This piece locks the bending wrist of a prosthetic hand. The wearer pushes it across from either side; we need 200 a year.

Take x = 0 on the wrist barrel's axis and z = 0 on the channel's floor. The channel is 7.08 mm wide and 3.78 mm high and runs through the barrel, whose outside lies about 26.4 mm from the axis. On the left a fingertip dish cuts in to x = -23.5.

The wrist turns about the x direction at z = 18.4. Its rocker has two aluminium rims of 16.5 mm radius, at x = -9.5 to -5.7 and 5.7 to 9.5. Each has five notches, 2.3 mm wide and down to 14 mm radius.

Locked, the wrist must hold 12 Nm. Unlocked, both rims must pass freely. A spring plunger with a 2.5 mm ball presses from above at x = -19.5 and must keep either position. Expect sweat and daily use.

A flat bar, 7 × 3.7 mm, can't turn in its channel, so the teeth always face the notches. Two teeth share the 12 Nm: at about 15.6 mm radius each takes 385 N.

Each tooth is 2.2 mm wide, which leaves 0.05 mm a side in the notch, and as long as the rim, 3.8 mm. Its nose is pointed over 0.8 mm to find the notch. The full section stands behind it, with round corners at the root.

Ahead of each tooth the bar is cut down to a 1.7 mm spine, which clears the rims. A push of 4.2 mm moves the teeth out and these gaps in. Two conical dimples, 4.2 mm apart, take the plunger's ball. The bar is 53.7 mm long, so one end always stands out to be pushed. It also has a window of 11.5 × 4.2 mm.

It is milled from 420 stainless, hardened to 45 HRC against the ball and the rims, and ground on its long faces for the sliding fit.

The part in build123d (millimetres):

```python
"""Lock slide. A flat bar, which can't turn in its channel. A pointed tooth stands in a notch of each rim, with a full section behind it;
pushed across, the gaps ahead of the teeth let the rims pass. stock is what its four long faces keep for grinding."""

from build123d import *

ADD = Mode.ADD
CUT = Mode.SUBTRACT
UP = (0, 0, 1)
FAR = 150
ROCKER_W = 19
RIM_W = 3.8
LOCK_W = 7
LOCK_H = 3.7
LOCK_SPINE = 1.7
LOCK_ENDS = (-27.7, 26)
LOCK_TRAVEL = 4.2
LOCK_WINDOW = (12.5, 24, 4.2)
TOOTH_W, TOOTH_NOSE, BUTTRESS_L = 2.2, 0.8, 2.5
PLUNGER_X = -19.5
DIMPLE_D = 2.4


def way(place, direction):
    return tuple((place * Pos(direction)).position - place.position)


def outline(*corners):
    """A closed sketch through the corners; a third number rounds its corner."""
    with BuildSketch() as sketch:
        Polygon(*[c[:2] for c in corners], align=None)
        for u, v, r in (c for c in corners if len(c) == 3 and c[2]):
            fillet(sketch.vertices().sort_by_distance((u, v, 0))[0], r)
    return sketch.sketch


def patch(u0, u1, v0, v1, low=0, high=None):
    """A rectangle whose lower and upper corners are rounded."""
    high = low if high is None else high
    return outline((u0, v0, low), (u1, v0, low), (u1, v1, high), (u0, v1, high))


def disc(d, at=(0, 0)):
    with BuildSketch() as sketch:
        with Locations(at):
            Circle(d / 2)
    return sketch.sketch


def along_z(sketch, z0, z1, mode=ADD, at=Pos()):
    extrude(at * Pos(0, 0, z0) * sketch, z1 - z0, dir=way(at, UP), mode=mode)


def turned(*corners, mode=ADD, at=Pos()):
    """Revolves an outline of radii and heights about z."""
    revolve(at * Plane.XZ.location * outline(*corners), Axis(at.position, way(at, UP)), mode=mode)


def drilled(mouth, into, d, depth=FAR, at=Pos()):
    along_z(disc(d), 0, depth, CUT, at * Plane(mouth, z_dir=into).location)


RIMS_GAP = ROCKER_W - 2 * RIM_W
stock = 0.0

half, (window_from, window_to, window_w) = TOOTH_W / 2, LOCK_WINDOW
with BuildPart() as slide:
    along_z(patch(*LOCK_ENDS, -LOCK_W / 2 - stock, LOCK_W / 2 + stock, 1), -stock, LOCK_H + stock)
    for x in (-ROCKER_W / 2, RIMS_GAP / 2):
        along_z(patch(x - LOCK_TRAVEL, x + RIM_W, -LOCK_W, LOCK_W), LOCK_SPINE, FAR, CUT)
        flank = [(x, TOOTH_NOSE - half), (x + TOOTH_NOSE, -half), (x + RIM_W, -half)]
        along_z(outline(*flank, *((u, -v) for u, v in flank[::-1])), LOCK_SPINE, LOCK_H + stock)
        for side in (-1, 1):
            drilled((x + RIM_W, side * (half + 0.8), LOCK_SPINE), UP, 1.6)
    along_z(patch(BUTTRESS_L - RIMS_GAP / 2, RIMS_GAP / 2, -LOCK_W, LOCK_W), LOCK_SPINE, FAR, CUT)
    along_z(patch(window_from, window_to, -window_w / 2, window_w / 2, 2), -FAR, FAR, CUT)
    for x in (PLUNGER_X, PLUNGER_X - LOCK_TRAVEL):
        turned((0, stock), (0, -DIMPLE_D / 2), (DIMPLE_D / 2 + stock, stock), mode=CUT, at=Pos(x, 0, LOCK_H))

result = slide.part
```
